Under the 4 mm aluminium deck of a roof-mounted light mast, this part spreads the load of the mast's frame across the deck's width. It fits in a hollow 20 mm high, between webs 338 mm apart whose upper bends leave 330 mm flat. From its centre, M6 screws come down through the deck at 75 and 151 mm to each side on the centreline. Four more, from the frame's feet, come down 42 mm to each side, 7 mm before and behind the centreline. The screws reach at least 10 mm below the deck. A side gust puts a moment of 68 N·m into the four inner screws. It is exposed to road spray, and 1,000 are needed a year.

Nobody can reach a nut in the hollow, so the rib itself is the nut: a solid bar with eight M6 threads right through. I use 6061-T6 in a stock 30 × 20 mm section, sawn to 328 mm, tapped and anodised with the threads masked. The 20 mm height fills the hollow, and the 30 mm width leaves 5 mm of metal outside the paired threads.

If only the end screws hold the rib, 68 N·m over 302 mm gives 225 N at each end, and 24.5 N·m at the inner pairs. There two holes leave 18 mm of width, a section modulus of 1,200 mm³, so the stress is about 20 MPa.

The model, in OpenSCAD:

```openscad
// Deck rib.

$fn = 96;

base_t = 4;
deck = 24;
rib_l = 328;
rib_w = 30;
rib_h = deck - base_t;
rib_wall = grid(both(42), both(7));
rib_deck = grid([151, 75, -75, -151], [0]);

eps = 0.01;

function grid(xs, ys) = [for (x = xs, y = ys) [x, y]];

function both(size) = [size, -size];

difference() {
    translate([-rib_l / 2, -rib_w / 2, 0])
        cube([rib_l, rib_w, rib_h]);

    for (p = concat(rib_wall, rib_deck))
        translate([p[0], p[1], -eps])
            cylinder(h = rib_h + 2 * eps, d = 6);
}
```
